Your part carries the vane drive's torque through the hot flange of a turbocharger. It turns in a hardened bush, 15 mm long, whose bore is about 6.98 mm once pressed in. Measured from the bush's lower end, an arm 3 mm thick with an 8 mm boss sits on the upper end, at 15 mm. A lever 2.5 mm thick and 12 mm wide sits below the lower end. Both get eyes to suit your shaft, and both must be locked to it at a fixed angle. The shaft goes in from above with the arm already on. Total end float has to come out at 0.1 to 0.3 mm.

Worst case is 3 N·m with the vanes jammed, plus 100 N sideways, 12.6 mm below the bush. Reckon on 600 °C at the arm and 300 °C at the lever. It mustn't gall. We'll build 20,000 a year.

Both ends have to be joined to arms that run hot, so the shaft is 310S, a heat-resistant stainless steel that welds well. It is cold headed, then ground to 6.88 mm on the journal and hard chromed against galling. Chrome brings it to 6.90 mm, which leaves 0.08 mm of play cold. The ends stay bare for welding.

In the arm's eye, the spigot is 6.4 mm and fully round, because that is the hottest loaded section: 3 N·m gives 101 MPa equivalent, close to what soft 310S keeps at 600 °C. Its two flats take up only the last 1 mm, inside the weld.

The tail keeps the journal's full diameter, with flats 5.9 mm apart. I estimate 120 MPa there; both ends need a hot test. The flats run 2.7 mm, 0.2 mm more than the lever's thickness, so no shoulder sets the end float; a feeler does. Each weld fuses 1.5 mm deep and leaves a low button.

The model, in FreeCAD:

```python
"""Crank shaft."""

import math

import FreeCAD as App
import Part
from FreeCAD import Vector

BUSH_L = 15
BORE_D = 7
PLAY, END_FLOAT = 0.12, 0.2  # chrome and press fit take 0.02 each and leave 0.08; full heat leaves 0.04
SHAFT_D, SHAFT_L = BORE_D - PLAY, BUSH_L  # the journal stops short of the lever, which is welded on over a feeler
WELD_GAP, WELD_DEPTH = 0.1, 1.5  # the play in both eyes, and how deep each weld fuses it shut
ARM_EYE_D, ARM_EYE_W, KEY_L = 6.5, 5.4, 1  # its two flats lie within the weld; the hot spigot is round below them
TAIL_EYE_D, TAIL_EYE_W = SHAFT_D + WELD_GAP, 6  # the lever's eye for the shaft's tail: the full journal, with two flats
SHAFT_WELD_D = 6.8
WELD_H = 0.6
TAIL_WELD_D = 7.6
ARM_T = 3
LEVER_T = 2.5
TAIL_L = END_FLOAT + LEVER_T
ROOT_L = ARM_T - KEY_L


def keyed(d, width):
    """An eye for the shaft, with its two flats."""
    x, y = math.sqrt(d**2 - width**2) / 2, width / 2
    a, b, c, e = Vector(-x, -y, 0), Vector(x, -y, 0), Vector(x, y, 0), Vector(-x, y, 0)
    edges = [
        Part.LineSegment(a, b).toShape(),
        Part.Arc(b, Vector(d / 2, 0, 0), c).toShape(),
        Part.LineSegment(c, e).toShape(),
        Part.Arc(e, Vector(-d / 2, 0, 0), a).toShape(),
    ]
    return Part.Face(Part.Wire(edges))


def weld(d):
    """The end of a spigot, melted down to a button over its eye."""
    half = math.atan2(WELD_H / 2, d / 2)  # half the angle of the dome's arc
    dome_r = d / 2 / math.sin(2 * half)
    top, rim = Vector(0, 0, WELD_H), Vector(d / 2, 0, WELD_H / 2)
    middle = Vector(dome_r * math.sin(half), 0, WELD_H - dome_r * (1 - math.cos(half)))
    edges = [
        Part.Arc(top, middle, rim).toShape(),
        Part.LineSegment(rim, Vector(d / 2, 0, 0)).toShape(),
        Part.LineSegment(Vector(d / 2, 0, 0), Vector(0, 0, 0)).toShape(),
        Part.LineSegment(Vector(0, 0, 0), top).toShape(),
    ]
    return Part.Face(Part.Wire(edges)).revolve(Vector(0, 0, 0), Vector(0, 0, 1), 360)


shaft = Part.makeCylinder(SHAFT_D / 2, TAIL_L + SHAFT_L, Vector(0, 0, -TAIL_L))

# the tail's flats, for the lever
tail_w = TAIL_EYE_W - WELD_GAP
shaft = shaft.cut(
    Part.makeCylinder(SHAFT_D, TAIL_L, Vector(0, 0, -TAIL_L)).cut(
        Part.makeBox(TAIL_EYE_D, tail_w, TAIL_L, Vector(-TAIL_EYE_D / 2, -tail_w / 2, -TAIL_L))
    )
)
shaft = shaft.fuse(
    keyed(TAIL_EYE_D, TAIL_EYE_W).extrude(Vector(0, 0, WELD_DEPTH)).translated(Vector(0, 0, -TAIL_L))
)
shaft = shaft.fuse(
    weld(TAIL_WELD_D).rotated(Vector(0, 0, 0), Vector(1, 0, 0), 180).translated(Vector(0, 0, -TAIL_L))
)

# spigot, for the arm
shaft = shaft.fuse(Part.makeCylinder((ARM_EYE_D - WELD_GAP) / 2, ROOT_L, Vector(0, 0, SHAFT_L)))

# the weld runs on past the flats
key_z = SHAFT_L + ROOT_L
key_l = ARM_EYE_D + 1
arm_eye = Part.makeCylinder(ARM_EYE_D / 2, WELD_DEPTH, Vector(0, 0, SHAFT_L + ARM_T - WELD_DEPTH)).cut(
    Part.makeCylinder(ARM_EYE_D, KEY_L, Vector(0, 0, key_z)).cut(
        Part.makeBox(key_l, ARM_EYE_W, KEY_L, Vector(-key_l / 2, -ARM_EYE_W / 2, key_z))
    )
)
shaft = shaft.fuse(arm_eye)
shaft = shaft.fuse(weld(SHAFT_WELD_D).translated(Vector(0, 0, SHAFT_L + ARM_T)))

result = shaft.removeSplitter()
Part.show(result)
```
